A camera head with a servo inside turns about this shaft, which must hold the servo's output still against the aircraft's body. Along the tilt axis from the camera's middle, the output runs from x = 7.5 to 10.5; it is 2.9 mm across with two flats 2.2 mm apart. The camera's bore round the shaft is 5.2 mm and ends at x = 19.4. In the body, a wall from x = 21.15 to 22.15 has a window of 10.3 x 3.4 mm, split along its long middle line. Crushable ribs 4 mm either side of the axis narrow it to 2.92 mm. At the middle of the servo's travel the camera looks level, with the output's flats parallel to the window's long sides. The torque is 20 N mm at most, in both directions, and any play shows in the picture. 50,000 a year.

Torque must pass from a small flatted output to a split window without play, while the camera turns round the shaft. I choose acetal because it slides well if the camera's bore touches it.

The socket copies the output but is 0.06 mm smaller, so it presses on and its flats carry the torque. The shaft is 4.9 mm across at its outer end and tapers by 0.55 degrees toward the servo, which leaves at least 0.15 mm a side in the bore.

At the outer end a paddle of 10 x 3 mm lies in the window. It is 0.08 mm thicker than the gap between the ribs, so closing the window crushes them on it. The ribs stand 8 mm apart: 20 N mm / 8 mm = 2.5 N on each. The paddle is 1.7 mm long on the axis, from x = 20.9 to 22.6, and spans the 1 mm wall.

A 1.7 mm bore runs through and keeps the shaft's walls beyond the socket at 1.5 to 1.7 mm, so they cool evenly with the 1.7 mm paddle. Only above and below the bore is the paddle thinner, at 0.8 mm. The mould opens along the axis and parts at the paddle's root.

The part in build123d (millimetres):

```python
"""Tilt shaft. Holds the servo's output still: flats carry the torque, and the body's two halves clamp its paddle in their wall's split window, which also keeps it on."""

import math
from build123d import *

DRAFT = 0.7
BAY_HALF = 21.2
TILT_SHAFT_D = 4.8
PADDLE_L = 10
PADDLE_H = 3
SERVO_HALF = 7.2
SPLINE_D = 2.9
SPLINE_L = 3


def slope(degrees):
    return math.tan(math.radians(degrees))


def outline(corners, inset=0.0):
    """A closed wire through corners (x, y) or (x, y, radius), moved inward by inset."""
    if sum(a[0] * b[1] - a[1] * b[0] for a, b in zip(corners, corners[1:] + corners[:1])) < 0:
        corners = corners[::-1]
    points, bends, edges = [Vector(c[0], c[1]) for c in corners], [], []
    for k, point in enumerate(points):
        a, b = (point - points[k - 1]).normalized(), (points[(k + 1) % len(points)] - point).normalized()
        turn = a.cross(b).Z
        point += Vector(-a.Y - b.Y, a.X + b.X) * (inset / (1 + a.dot(b)))
        if len(corners[k]) > 2 and corners[k][2]:
            radius = max(corners[k][2] - math.copysign(1, turn) * inset, 0.15)
            cut = radius * abs(turn) / (1 + a.dot(b))
            centre = point - a * cut + Vector(-a.Y, a.X) * math.copysign(radius, turn)
            bends.append((point - a * cut, centre + (point - centre).normalized() * radius, point + b * cut))
        else:
            bends.append((point,))
    for bend, following in zip(bends, bends[1:] + bends[:1]):
        if len(bend) > 1:
            edges.append(Edge.make_three_point_arc(*bend))
        edges.append(Edge.make_line(bend[-1], following[0]))
    return Wire(edges)


def oblong(x0, x1, y0, y1, r=0.0):
    return [(x0, y0, r), (x1, y0, r), (x1, y1, r), (x0, y1, r)]


def centred(w, length, r=0.0, x=0.0, y=0.0):
    return oblong(x - w / 2, x + w / 2, y - length / 2, y + length / 2, r)


def stack(corners, levels, at=Plane.XY):
    """One outline at several levels (height, inset), joined by straight walls."""
    return Solid.make_loft([at.location * Pos(0, 0, z) * outline(corners, inset) for z, inset in levels], ruled=True)


def prism(corners, z0, z1, draft=DRAFT, inset=0.0, at=Plane.XY):
    """The outline holds at z0 and leans in toward z1."""
    return stack(corners, [(z0, inset), (z1, inset + slope(draft) * abs(z1 - z0))], at)


def pin(x, y, d, z0, z1, draft=DRAFT, at=Plane.XY):
    """A round boss or core pin: d across at z0, leaning in toward z1."""
    base = Plane(at.from_local_coords((x, y, z0)), x_dir=at.x_dir, z_dir=at.z_dir * math.copysign(1, z1 - z0))
    if not draft:
        return Solid.make_cylinder(d / 2, abs(z1 - z0), base)
    return Solid.make_cone(d / 2, d / 2 - slope(draft) * abs(z1 - z0), abs(z1 - z0), base)


AROUND_X = Plane((0, 0, 0), x_dir=(0, 1, 0), z_dir=(1, 0, 0))


def spline_end(low, high, less=0.0):
    """The servo's output, with two flats."""
    return pin(0, 0, SPLINE_D - less, low, high, 0, AROUND_X) & prism(centred(4, SPLINE_D - 0.7 - less), low, high, 0, at=AROUND_X)


TILT_SHAFT_FROM, TILT_SHAFT_STEP, TILT_SHAFT_END = SERVO_HALF + 0.3, BAY_HALF - 0.3, BAY_HALF + 1.4

with BuildPart() as shaft:
    add(pin(0, 0, TILT_SHAFT_D + 0.1, TILT_SHAFT_STEP, TILT_SHAFT_FROM, 0.55, AROUND_X))
    add(prism(centred(PADDLE_L, PADDLE_H, 0.3), TILT_SHAFT_STEP, TILT_SHAFT_END, 0, at=AROUND_X))
    add([spline_end(SERVO_HALF, TILT_SHAFT_FROM + SPLINE_L + 0.2, 0.06), pin(0, 0, 1.7, TILT_SHAFT_FROM, TILT_SHAFT_END + 1, 0.55, AROUND_X)], mode=Mode.SUBTRACT)

result = shaft.part
```
